This plate is the face of a positioner's headstock column, and a lifting neck travels through it. Heights count from the floor, widths from the column's centreline. It stands on a foot 840 mm wide at 140 and ends at 2,540; two walls, 400 mm apart over their outsides, are welded behind it. The neck is 90 mm wide and reaches from 45 mm below to 385 above a turning axis that moves between 521 and 2,045. Its flange, 174 × 460 mm, goes in from the front. Two rail seats behind the plate are held by ten M12 screws each, at ±132, every 210 mm from 384.5 to 1,224.5 and from 1,539.5 to 2,379.5. A lower guide block pulls its rail off the plate with 39 kN, and the head twists the column with 8,474 N m. Six M16 holes for an optional fixed head lie at ±238, at 1,391, 1,645 and 1,899. Yearly need: 30.

The neck needs a slot for its whole travel, but its flange is wider than the neck. So the slot is 120 mm wide, 15 clear a side, and opens into a 210 mm window only between 450 and 950, where the flange enters. At the lowest position the neck clears the sill by 26 mm. The slot stops at 2,515, so a 25 mm bridge ties the two halves at the top.

S355, 20 mm thick, is laser-cut in one piece. The seat screws' heads sink 13 mm deep, which leaves 7 mm under them. If one screw took a block's whole 39 kN, the shear round its 18 mm head would be 39,000 / (π × 18 × 7) = 99 MPa.

The plate is 760 mm wide up to 1,650, which stiffens the column against the sideways twist, and tapers to 430 at 2,390. Cut edges and the counterbores' mouths are broken by 0.5 mm.

The model, in CadQuery:

```python
"""Front plate."""

import cadquery as cq

CLEAR = {5: 5.5, 6: 6.6, 8: 9.0, 10: 11.0, 12: 13.5, 14: 15.5, 16: 17.5, 20: 22.0}
COUNTERBORE = {6: (11, 6.5), 10: (18, 11), 12: (20, 13), 16: (26, 17)}  # across, deep
EDGE_BREAK = 0.5  # on the cut edges of plates that a hand meets


def row(count, pitch, middle=0):
    return [middle + pitch * (k - (count - 1) / 2) for k in range(count)]


RISER_H = 115
FOOT_T = 25
FOOT_TOP = RISER_H + FOOT_T
TOP = 2540
PLATE_T = 20
PLATE_W, PLATE_TOP_W, TAPER_FROM, TAPER_TO = 760, 430, 1650, 2390
TOP_T = 25
CEILING = TOP - TOP_T
SLOT_W, WINDOW_W, WINDOW_FROM = 120, 210, 450
WINDOW_TO = 950  # the neck's flange goes in here
BLANKING_BOLTS = [(y, z) for y in (-238, 238) for z in row(3, 254, 1645)]  # they close the holes for a head of fixed height
RAIL_45 = dict(w=45, h=38, pitch=105, holes=21, length=2205, bore=(14, 20, 17), block=(171, 86, 70, 9.5), grid=(40, 30), thread=(10, 17))
RAIL_Y, RAIL_Z = 132, 1382  # lift rails
SEAT_SCREWS = [(way * (n + 0.5) * RAIL_45["pitch"], 0) for way in (-1, 1) for n in range(1, 10, 2)]  # between the rail's own
FRONT_SCREWS = [(y, RAIL_Z + z) for y in (-RAIL_Y, RAIL_Y) for z, _ in SEAT_SCREWS]  # sunk in the front plate and painted


def break_edges(plate):
    """Round a flat plate's outline and the cut-outs that it has so far."""
    return plate.faces("|Z").edges().chamfer(EDGE_BREAK)


def break_mouths(plate, d, points):
    cone = cq.Solid.makeCone(d / 2, d / 2 + EDGE_BREAK, EDGE_BREAK)
    return (
        plate.faces(">Z")
        .workplane(offset=-EDGE_BREAK, origin=(0, 0, 0))
        .pushPoints(points)
        .eachpoint(lambda loc: cone.moved(loc), combine="cut")
    )


def column_outline():
    half = [(PLATE_W / 2, FOOT_TOP), (PLATE_W / 2, TAPER_FROM), (PLATE_TOP_W / 2, TAPER_TO), (PLATE_TOP_W / 2, TOP)]
    return cq.Workplane("XY").polyline(half + [(-y, z) for y, z in reversed(half)]).close()


def opening(width, low, high):
    return (
        cq.Workplane("XY")
        .center(0, (low + high) / 2)
        .rect(width, high - low)
        .extrude(PLATE_T)
        .edges("|Z")
        .fillet(10)
    )


def front_plate():
    window = opening(WINDOW_W, WINDOW_FROM, WINDOW_TO)
    slot = opening(SLOT_W, (WINDOW_FROM + WINDOW_TO) / 2, CEILING)  # starts inside the window
    plate = break_edges(column_outline().extrude(PLATE_T).cut(window.union(slot)))
    plate = (
        plate.faces(">Z")
        .workplane(origin=(0, 0, 0))
        .pushPoints(BLANKING_BOLTS)
        .hole(CLEAR[16])
    )
    plate = (
        plate.faces(">Z")
        .workplane(origin=(0, 0, 0))
        .pushPoints(FRONT_SCREWS)
        .cboreHole(CLEAR[12], *COUNTERBORE[12])
    )
    return break_mouths(plate, COUNTERBORE[12][0], FRONT_SCREWS)


result = front_plate()
```
